Six AA cells (14.3 × 50.3 mm, 24 g each) stand upright in a case that is open underneath. Your part closes it and brings the cells out together.

Datum: the case's lower rim, at its middle. The case is 64 × 31.8 mm outside and 61.6 × 29.8 mm inside, and 54 mm deep. Each long side has an opening from x = -18 to 26, up to z = 42, which you also close. Each end wall has a window 8.4 mm wide, from z = 17.35 to 24.35, for holding and for releasing by finger.

The cells stand in two rows of three, 14.5 mm apart, their middle at x = 6. Below them go three spring contacts, 0.2 mm thick with a 2 mm hole, at (-1.25, ±7.25) and (20.5, 0). They must stay put when cells are changed. Two covers a year.

I make the cover a drawer: a 2.4 mm floor, two 1.3 mm side leaves that fill the openings, and seats for the cells. Changing cells then needs no tool and nothing falls out.

At each end a hook 8 mm wide and 1.4 mm thick at its root rises to a catch 17.5 mm up, in the window. It bends 0.6 mm to pass the wall, a strain of 1.5 × 1.4 × 0.6 / 17.5² = 0.4%. PA12 stands that again and again, so I sinter the part from it. The catch is a 5 mm high pad that a finger presses through the window.

Two walls and two cross-shaped posts, 24 mm high, keep the cells 14.5 mm apart. One wall has a gap, because the hook behind it needs room to spring.

Each contact sits on a 1.9 mm peg, whose end is melted to a 3.2 mm head. The program's result shows the heads already melted, and no contact goes over those. So sinter make_box_cover(staked=False), whose plain pegs are 1.6 mm high, and melt them once the contacts are on.

A plain seat wouldn't show which way up its cell goes. A cell put in upside down is charged by the other five under load, and can leak or burst. So the floor has a sunk mark beside the contact under each cell, 3 mm across and 0.5 mm deep: + at (6, 11.5), (-8.5, -11.5) and (20.5, -11.5), where the plus end points down, and − at (6, -11.5), (-8.5, 11.5) and (20.5, 11.5). Nearer the cells' middles the contacts would cover them.

CAD program (CadQuery, mm):

```python
"""Battery cover. The origin is the middle of the case, 27 mm above the brief's datum, its lower rim."""

import cadquery as cq

PITCH = 8
PLAY = 0.2  # an element is this much short of its pitches
SOCKET_H = 2
WALL = 1.2
BOX_L = 8 * PITCH
BOX_W = 4 * PITCH - PLAY
BOX_RIM_Z = -27
BOX_FLOOR = 2.4
DOOR_X = 4
DOOR_T = 1.3
DOOR_W = 44
DOOR_TOP_Z = 15
CRADLE = (1.6, 26, 24)
CELL_POST = 7.4
HOOK_W = 8
HOOK_PAD = (0.8, 5)  # the catch, on which a finger presses: proud, high
HOOK_L = 17.5
HOOK_NOSE = 1.5
CELL_PITCH = 14.5  # the largest LR6 of IEC 60086
CELLS_X = 6
STRIP_T = 0.2
PEG_D = 2
PEG_HEAD = (3.2, 0.5)
MARK = (3, 1, 0.5)  # a sunk + or -: across, its stroke's width, deep
MARK_Y = 11.5  # beside the contacts, which would cover it nearer the cells' middles
SIDES = (-1, 1)
UP = (True, True, False)

CELL_X = [CELLS_X + k * CELL_PITCH for k in (-1, 0, 1)]
PLUS_MARKS = [(x, MARK_Y if x == CELLS_X else -MARK_Y) for x in CELL_X]  # where a cell's plus end points down
FLOOR_STRIPS = [(CELLS_X - CELL_PITCH / 2, side * CELL_PITCH / 2, BOX_RIM_Z) for side in SIDES] + [(CELL_X[2], 0, BOX_RIM_Z)]


def peg(staked):
    """The peg that holds a contact strip: as printed, or with its end melted down to a head."""
    d, (head_d, head_h) = PEG_D - PLAY / 2, PEG_HEAD
    part = cq.Workplane("XY").circle(d / 2).extrude(STRIP_T + (0 if staked else head_h * (head_d / d) ** 2))
    if staked:
        part = part.faces(">Z").workplane().circle(head_d / 2).extrude(head_h)
    return part


def make_box_cover(staked=True):
    """The dark cover is the drawer that the cells stand in: a floor with two side leaves, six seats, and a hook at each end."""
    hook = BOX_L / 2 - WALL - PLAY
    catch, pad = BOX_RIM_Z + HOOK_L, hook + HOOK_PAD[0]
    ramp = catch + HOOK_PAD[1]

    floor = cq.Workplane("XY", origin=(0, 0, BOX_RIM_Z - BOX_FLOOR)).box(BOX_L, BOX_W, BOX_FLOOR, centered=UP)
    leaves = (
        cq.Workplane("XY", origin=(DOOR_X, 0, BOX_RIM_Z))
        .pushPoints([(0, side * (BOX_W - DOOR_T) / 2) for side in SIDES])
        .box(DOOR_W - 2 * PLAY, DOOR_T, DOOR_TOP_Z - BOX_RIM_Z - PLAY, centered=UP)
    )
    hooks = (
        cq.Workplane("XZ")
        .polyline([
            (hook - WALL - PLAY, BOX_RIM_Z),
            (hook, BOX_RIM_Z),
            (hook, catch),
            (pad, catch),
            (pad, ramp),
            (hook - PLAY, ramp + HOOK_NOSE),
            (hook - WALL, ramp + HOOK_NOSE),
        ])
        .close()
        .extrude(HOOK_W / 2, both=True)
        .mirror("YZ", union=True)
    )

    # two walls and two posts give each cell its seat, with a gap for the hook to spring into
    seats = cq.Workplane("XY", origin=(CELLS_X, 0, BOX_RIM_Z))
    walls = seats.rarray(3 * CELL_PITCH + CRADLE[0], PITCH, 2, 1).rect(*CRADLE[:2]).extrude(CRADLE[2])
    gap = cq.Workplane("XY", origin=(hook, 0, BOX_RIM_Z)).box(PITCH, HOOK_W + SOCKET_H, CRADLE[2], centered=UP)
    posts = (
        seats.rarray(CELL_PITCH, PITCH, 2, 1).rect(CRADLE[0], CELL_POST).extrude(CRADLE[2])
        .union(seats.rarray(CELL_PITCH, PITCH, 2, 1).rect(CELL_POST, CRADLE[0]).extrude(CRADLE[2], combine=False))
    )

    part = floor.union(leaves).union(hooks).union(walls.cut(gap)).union(posts)

    # each seat shows which end of its cell points down: a bar for minus, crossed for plus
    bars = (
        cq.Workplane("XY", origin=(0, 0, BOX_RIM_Z))
        .pushPoints([(x, side * MARK_Y) for x in CELL_X for side in SIDES])
        .rect(MARK[0], MARK[1])
        .extrude(-MARK[2])
    )
    crossbars = (
        cq.Workplane("XY", origin=(0, 0, BOX_RIM_Z))
        .pushPoints(PLUS_MARKS)
        .rect(MARK[1], MARK[0])
        .extrude(-MARK[2])
    )
    part = part.cut(bars).cut(crossbars)

    for place in FLOOR_STRIPS:
        part = part.union(peg(staked).translate(place))
    return part


result = make_box_cover()
```
